A height-adjustable seat needs a firm top stop at each end of its lead screw, 40,000 pieces a year, and this loose piece sits on the screw's turning 11.4 mm journal between a thrust block, 16 mm long, and a nut whose face, 14 mm wide and countersunk to 16 mm, is 9 mm from its pivot. The nut's pivot is the top of a 170 mm arm whose foot is plumb under the block's middle; it starts 59 mm above that foot, and the seat must stop after rising 90 mm, give or take 1 mm. A hard twist presses the nut on with up to 2.6 kN, and when the seat is drawn down the block pushes the piece the other way, against the thread's end, a 45 degree cone from 16 down to 11.4 mm.

The length comes from the arm. With the nut's pivot 59 + 90 = 149 mm above the foot, it is √(170² − 149²) = 81.9 mm from the block's middle. Taking off 8 mm of block and 9 mm of nut leaves 64.9 mm, so I make it 65 mm, and the seat stops at 89.9 mm.

A plain tube needs only sawing and countersinking. I use mild steel S235, zinc plated. It is 18 mm outside with a 3 mm wall. The 12 mm bore turns freely on the 11.4 mm journal, and only about 34 mm² of its end bears on the nut's face, so 2.6 kN gives 76 MPa, well under the steel's 235.

Each end has a 90 degree countersink, 14 mm at the mouth, which matches the cone at the thread's end. The sleeve then seats there on a face and not on a sharp edge. Both ends are alike, so it can't go on the wrong way round.

The model, in CadQuery:

```python
"""Stop sleeve. Either countersink seats on the thread's end when the seat is drawn down."""

import cadquery as cq

SLEEVE_D, SLEEVE_WALL, SLEEVE_L, SLEEVE_SINK = 18, 3, 65, 14  # the length sets the top of the stroke
BORE_D = SLEEVE_D - 2 * SLEEVE_WALL

result = (
    cq.Workplane("XY")
    .circle(SLEEVE_D / 2)
    .circle(BORE_D / 2)
    .extrude(SLEEVE_L)
    # 90 degree countersink at both ends of the bore
    .edges(cq.selectors.RadiusNthSelector(0))
    .chamfer((SLEEVE_SINK - BORE_D) / 2)
)
```
